- Keeps the inner rings of two ball bearings apart on a propeller motor's shaft, and turns with them.
- Datum: the rear bearing's upper face. The front bearing's lower face is 13 mm above it.
- Inner rings: 15 mm bore, 20.4 mm outside. The outer rings, from 21 mm outward, stand still.
- Shaft: 14.995 mm, stainless 420, with a 0.5 mm chamfer on its tip.
- Fixed housing round it: 28 mm bore up to 11.1 mm. Above that lie a fixed shim and spring with a 26.4 mm bore.
- Clamping force along the axis: 7.5 kN when tightened, of which half is left after settling and at -20 °C. The clamp must hold from there to running heat.
- The shaft is pushed in last, from above, and must find its way through unseen.
- 1,500 pieces a year.

Clamped at 7.5 kN, the spacer has to be stiff and square. It is one turned piece of stainless 420, the shaft's own steel, so that the two grow alike. Both ends are ground to the 13 mm length.

The sleeve is 15.1 mm inside and 19.5 mm outside, so it touches inner rings only. Inside its 0.3 mm chamfers each end has 87 mm² of face, which gives 86 MPa.

Before the shaft goes in, a plain sleeve could slide 4.25 mm off centre in the 28 mm housing and block the way. A collar 27.5 mm across limits that to 0.25 mm, which the shaft's chamfer can pick up.

The collar is 7 mm long and centred on the length. It stays 3 mm from the rear bearing and 1.1 mm below the shim, so it runs free.

CAD program (FreeCAD, mm):

```python
"""Bearing spacer."""

import FreeCAD as App
import Part
from FreeCAD import Vector

BEARING_W = 9
REAR_BEARING_Z, BEARING_SPAN = 9.5, 22
FRONT_BEARING_Z = REAR_BEARING_Z + BEARING_SPAN
STEP_Z = REAR_BEARING_Z + BEARING_W
SPACER_BORE, SPACER_D, SPACER_L = 15.1, 19.5, FRONT_BEARING_Z - STEP_Z
PILOT_PLAY, PILOT_L = 0.25, 7  # the spacer's collar keeps it in line with the bearings while the rotor is off
STEP_BORE = 28
EDGE = 0.3
LEAD_IN = 0.5

bore_r = SPACER_BORE / 2
spacer_r = SPACER_D / 2
collar_r = STEP_BORE / 2 - PILOT_PLAY
collar_bottom = (SPACER_L - PILOT_L) / 2
collar_top = (SPACER_L + PILOT_L) / 2

# half section as (radius, height), up the bore and down the outside
section = [
    (bore_r, EDGE),
    (bore_r, SPACER_L - EDGE),
    (bore_r + EDGE, SPACER_L),
    (spacer_r - EDGE, SPACER_L),
    (spacer_r, SPACER_L - EDGE),
    (spacer_r, collar_top),
    (collar_r - LEAD_IN, collar_top),
    (collar_r, collar_top - LEAD_IN),
    (collar_r, collar_bottom + LEAD_IN),
    (collar_r - LEAD_IN, collar_bottom),
    (spacer_r, collar_bottom),
    (spacer_r, EDGE),
    (spacer_r - EDGE, 0),
    (bore_r + EDGE, 0),
]
profile = Part.makePolygon([Vector(r, 0, z) for r, z in section + section[:1]])
spacer = Part.Face(profile).revolve(Vector(0, 0, 0), Vector(0, 0, 1), 360)

result = spacer
Part.show(result)
```
